A battery pack lies strapped on a circuit board inside a small robot that often falls over. The straps stop it lifting, but it could still slide lengthways. A stop is needed at each end, two a year in all.

- The pack weighs 210 g and is 37 mm wide. Its underside is 3 mm above the board, and its edges are rounded to 3 mm.
- A 2 mm foam pad will be glued between stop and pack.
- The board is 1.6 mm thick. It has two 3.2 mm holes, 10 mm apart across the pack's width and 6 mm beyond the pack's end.
- In a topple the pack arrives at 1 m/s, and the foam may give 1 mm.
- The stop must not conduct, and should be replaceable.

Stopping 0.21 kg from 1 m/s within 1 mm of foam takes 0.21 × 1² / (2 × 0.001) = 105 N on average. The foam's push grows from nothing as it is squeezed, so it peaks at about twice that, 210 N. A plain block can take that, so it is printed in PETG, which also insulates.

It measures 8 × 18 mm on the board and stands 14 mm high. That reaches well past the pack's rounded lower edge, to meet its flat end. With the push about 10 mm up, the block tips about its outer edge, 4 mm from the screws, which share 2,100 / 4 = 525 N. The push also bends the block across the printed layers, because it is printed standing on its foot, but with only about 2,100 / (18 × 8² / 6) = 11 MPa.

Two pilot holes of 2.3 mm, 10 mm apart, take 2.9 mm tapping screws through the board. They are 9.5 mm deep, so a screw of that length, with 1.6 mm of it in the board, never reaches the bottom. The top edges are rounded by 0.8 mm, since the pack slides in close to them.

The part in build123d (millimetres):

```python
"""Pack stop. One stands at each end of the pack, faced with a pad."""

from build123d import *

TAPPING_L = 9.5
TAPPING_PILOT = 2.3
PITCH = 2.54
STOP = (8, 18, 14)
STOP_SCREWS = 10
LOW = (Align.CENTER, Align.CENTER, Align.MIN)


def row(count, pitch=PITCH):
    return [(k - (count - 1) / 2) * pitch for k in range(count)]


STOP_HOLES = [(0, y) for y in row(2, STOP_SCREWS)]

with BuildPart() as stop:
    with BuildSketch():
        RectangleRounded(*STOP[:2], 1)
    extrude(amount=STOP[2])
    fillet(stop.edges().group_by(Axis.Z)[-1], 0.8)
    with Locations(*STOP_HOLES):
        Cylinder(TAPPING_PILOT / 2, TAPPING_L, align=LOW, mode=Mode.SUBTRACT)

result = stop.part
```
